- Job: end the inward travel of a 300 kg service carriage that is pushed along two rails by hand. One stop stands on each rail.
- Rail: steel box tube 80 wide with 5 mm walls; its flat top is 60 wide between the corner radii.
- Wheel: 80 mm tread diameter, running on the rail's top. At the end of travel its axle is 310 mm before the rail's end.
- On one rail the tread covers only the inner half of the top, to the rail's middle line. On the other, flanges run down both sides of the rail.
- Knock: allow 5 kN on each stop, along the rail.
- Surroundings: solvent and paint drips.
- 80 a year.

The wheel touches at axle height, 40 mm above the rail, so the stop must be taller than that. I make it 45. It starts 40 mm beyond the axle, where the tread ends, and is 60 long, so that the knock can't tip it.

It is 30 wide and sits on the rail's middle line. That gives the narrower tread about 15 mm to meet, stays clear of the flanges on the other rail, and leaves 15 mm of flat each side for a weld.

At 5 kN, 40 mm up, the foot sees 200 N m. With a section modulus of 30 × 60² / 6 = 18,000 mm³ that is 11 MPa. A plain block is therefore enough: 45 × 30 flat bar in mild steel, sawn to length, with no holes and no machining. It welds straight to the steel rail.

The part in FreeCAD (millimetres):

```python
"""Rail stop."""

import FreeCAD as App
import Part
from FreeCAD import Vector

STOP_L = 60

result = Part.makeBox(STOP_L, 30, 45, Vector(-STOP_L / 2, -15, 0))
Part.show(result)
```
